A full tank that slides out of a washer must stop by itself before it tips off its runners, and go back in without anyone touching the catch.

The catch is there already: an upright pin, 8 mm in diameter, sprung upwards, in a fixed cross tube. Its tip stands 6 mm below the tank's flat underside and can be pushed down 8 mm. The tube's top is 14 mm below the underside.

Design the piece under the tank that meets the pin. With the tank home, its front face is 200 mm behind the pin's rear side. Behind that face, 100 mm of the underside is free. Somebody may pull at 150 N against the stop. On the way in, the piece must push the pin down. It gets wet with cleaner. One per tank, 3,000 a year.

It needs a square face one way and a ramp the other, and a flat profile on edge gives both. It is cut by laser from 3 mm 304, tumbled, and welded along its top edge to the stainless tank.

The front face is upright and 11 mm deep. It overlaps the pin by 5 mm and stays 3 mm above the cross tube. At 150 N the nominal pressure is only 150 / (3 x 5) = 10 MPa, but the flat face touches the round pin along a line, so both may flatten there a little.

The rear end is only 3 mm deep, so it passes 3 mm over the raised pin. From there the lower edge falls 8 mm over 45 mm, a slope of 10 degrees, and presses the pin down gently by 5 of its 8 mm. A flat of 15 mm behind the front face leaves solid metal at the stop. The whole piece is 60 mm long.

CAD program (build123d, mm):

```python
"""Tank wedge. Origin: the top of its front, on the tank's underside; x points to the rear and y up."""

from build123d import *

LINK_PLATE = 3  # thickness of the wedge's sheet
WEDGE_L, WEDGE_H, WEDGE_FLAT, WEDGE_TIP = 60, 11, 15, 3  # under the tank: its front meets the plunger, and its slope pushes that down on the way in


def plate(face, outline, t, radius=0, mode=Mode.ADD):
    """A flat of thickness t on a plane, with rounded corners if a radius is given."""
    with BuildSketch(face) as flat:
        with BuildLine():
            Polyline(*outline, close=True)
        make_face()
        if radius:
            fillet(flat.vertices(), radius)
    extrude(flat.sketch, amount=t, dir=face.z_dir, mode=mode)


with BuildPart() as wedge:
    plate(Plane.XY.offset(-LINK_PLATE / 2), [(0, 0), (0, -WEDGE_H), (WEDGE_FLAT, -WEDGE_H), (WEDGE_L, -WEDGE_TIP), (WEDGE_L, 0)], LINK_PLATE)

result = wedge.part
```
